This is the middle housing of a 1.8 kW servo motor, 177 mm long between two end brackets; we need 1,500 a year. Measured from its front face and the shaft axis, it holds a steel stator core 155.25 in diameter and 100 long, starting at 47, against 34 N m. It also carries off over 300 W without a fan, with the frame at up to 110 °C and the core at 120 °C.

The brackets' spigots are 152.9 (front) and 154.9 (rear), each 4 long. Four M8 tie bolts pass at x -47.5, y 80 and its quarter turns. Four M12 screws on a 200 circle at 45°, with 21 mm washers, must be reached from behind. On top, 90 above the axis, sits a connector foot 53 wide, from 117 to 176, with M3 screws on a 31.75 square about 150. A 28 mm lead grommet goes at 153 and an M4 earth screw at 129, 6 off centre. Keep it under 5 kg and proof against coolant.

Iron in this section would weigh nearly 10 kg, so I use aluminium, which also conducts the heat better. At 1,500 a year we use some 265 m of profile, enough to pay for an extrusion die. Most of the shape then comes free: rounded corner recesses of 16 mm radius round the M12 screws, the 9 mm bolt channels, and a flat band 58 wide for the connector foot. The section repeats on all four sides. Eight grooves, 10 x 10, save about 0.36 kg.

After sawing, the bore is turned to 153 in front and 155 from 47 mm back, so the core stops on the step. The 0.25 mm interference needs the frame at 160 °C for assembly and leaves 0.11 mm when running hot. The wall round the core is 6.5 mm behind each corner recess, and thinnest under the earth screw's blind hole, whose drill point stops 1.3 mm short of the bore. Paint keeps coolant off; the bores, the joint faces and the 0.3 mm deep earth pad are masked. Sealant on both end faces keeps coolant out of the joints with the brackets.

CAD program (build123d, mm):

```python
"""Frame. It is built from its front face, with z to the rear and y up.

Names that end in _AT are stations from the motor's mounting face, which lies 21 in front of that face.
"""

import math
from build123d import *

LEAD = 0.5  # lead-in chamfers
CLEAR = {2: 2.4, 2.5: 2.9, 3: 3.4, 4: 4.5, 5: 5.5, 8: 9, 12: 13.5}
PITCH = {2: 0.4, 2.5: 0.45, 3: 0.5, 4: 0.7, 5: 0.8, 8: 1.25, 12: 1.75}
SIZE = 180
MOUNT_PCD = 200
MOUNT_XY = MOUNT_PCD / 2 * math.cos(math.radians(45))
FRAME_AT = 21
SEAM_AT = 198
FRAME_L = SEAM_AT - FRAME_AT
RECESS_R, EDGE_R = 16, 1
ARM = MOUNT_XY - RECESS_R  # half the width of each face
BAND_W, GROOVE_W, GROOVE_DEPTH, GROOVE_R = 58, 10, 10, 4
TIE_X, TIE_Y = 47.5, 80
FRONT_BORE = 153
REAR_BORE = 155
LEAD_HOLE_D, LEAD_HOLE_AT = 28, 174
EARTH_AT, EARTH_X, EARTH_PAD_W, EARTH_PAD_L, EARTH_PAD_DEPTH = 150, 6, 9, 14, 0.3  # bare pad for the earth lug
M3_TAP = 8
EARTH_TAP = 8
CORE_AT = 68
POWER_SHELL, POWER_AT = (41.3, 31.75, 34.9, 31.4, 30), 171


def pinwheel(x, y):
    return [(x, y), (-y, x), (-x, -y), (y, -x)]


def square_of(pitch):
    return pinwheel(pitch / 2, pitch / 2)


def on_top(station, height=SIZE / 2):
    """A plane on the top face, its y pointing to the rear."""
    return Plane((0, height, station), x_dir=(-1, 0, 0), z_dir=(0, 1, 0))


def drill_depth(size, tap):
    return tap + 3 * PITCH[size]


TIE_HOLES, COVER_HOLES = pinwheel(-TIE_X, TIE_Y), pinwheel(TIE_X, TIE_Y)
EARTH_XY = (-EARTH_X, EARTH_AT - POWER_AT)


def turned(profile, mode=Mode.ADD):
    """Revolves a profile of (diameter, z) into the part that is being built."""
    with BuildSketch(Plane.XZ) as half:
        Polygon(*[(d / 2, z) for d, z in profile], align=None)
    return revolve(half.sketch, Axis.Z, mode=mode)


def holes(plane, points, diameter, depth):
    """Plain holes from a plane down into the part that is being built."""
    with BuildSketch(plane) as circles:
        with Locations(*points):
            Circle(diameter / 2)
    extrude(circles.sketch, -depth, mode=Mode.SUBTRACT)


def tapped(plane, points, size, tap):
    """Blind threads, with the tap drill's run-on and point under them."""
    r, deep = (size - PITCH[size]) / 2, drill_depth(size, tap)
    with BuildPart(mode=Mode.PRIVATE) as hole:
        turned([(0, 0), (size, 0), (size, -tap), (2 * r, -tap), (2 * r, -deep), (0, -deep - 0.6 * r)])
    with Locations(*[plane.location * Pos(x, y) for x, y in points]):
        add(hole.part, mode=Mode.SUBTRACT)


def cross_section(half, arm=ARM, edge=EDGE_R):
    """The motor's outline: a square whose corners are cut back round the mounting screws."""
    with BuildSketch() as outline:
        Rectangle(2 * half, 2 * half)
        with Locations(*square_of(2 * arm + SIZE)):
            RectangleRounded(SIZE, SIZE, MOUNT_XY - arm, mode=Mode.SUBTRACT)
        fillet([v for v in outline.vertices() if max(abs(v.X), abs(v.Y)) > half - 0.01], edge)
    return outline.sketch


def frame_section():
    with BuildSketch() as section:
        add(cross_section(SIZE / 2))
        for x in (-1, 1):
            with PolarLocations(SIZE / 2, 4):
                with Locations((0, x * (BAND_W + GROOVE_W) / 2)):
                    RectangleRounded(2 * GROOVE_DEPTH, GROOVE_W, GROOVE_R, mode=Mode.SUBTRACT)
        with Locations(*TIE_HOLES, *COVER_HOLES):
            Circle(CLEAR[8] / 2, mode=Mode.SUBTRACT)
    return section.sketch


FRAME_BORE = [(FRONT_BORE + 2 * LEAD, 0), (FRONT_BORE, LEAD), (FRONT_BORE, CORE_AT - FRAME_AT), (REAR_BORE, CORE_AT - FRAME_AT),
              (REAR_BORE, FRAME_L - LEAD), (REAR_BORE + 2 * LEAD, FRAME_L)]


def earth_pad(plane, xy, depth):
    """A spot face under a lug and its barrel; it is masked, and stays bare."""
    with BuildSketch(plane) as pad:
        with Locations((xy[0], xy[1] + EARTH_PAD_L / 2)):
            SlotCenterToCenter(EARTH_PAD_L, EARTH_PAD_W, rotation=90)
    extrude(pad.sketch, -depth, mode=Mode.SUBTRACT)
    tapped(plane.offset(-depth), [xy], 4, EARTH_TAP)


with BuildPart() as frame:
    extrude(frame_section(), FRAME_L)
    turned([(0, 0), *FRAME_BORE, (0, FRAME_L)], Mode.SUBTRACT)
    holes(on_top(LEAD_HOLE_AT - FRAME_AT), [(0, 0)], LEAD_HOLE_D, SIZE / 4)
    tapped(on_top(POWER_AT - FRAME_AT), square_of(POWER_SHELL[1]), 3, M3_TAP)
    earth_pad(on_top(POWER_AT - FRAME_AT), EARTH_XY, EARTH_PAD_DEPTH)

result = frame.part
```
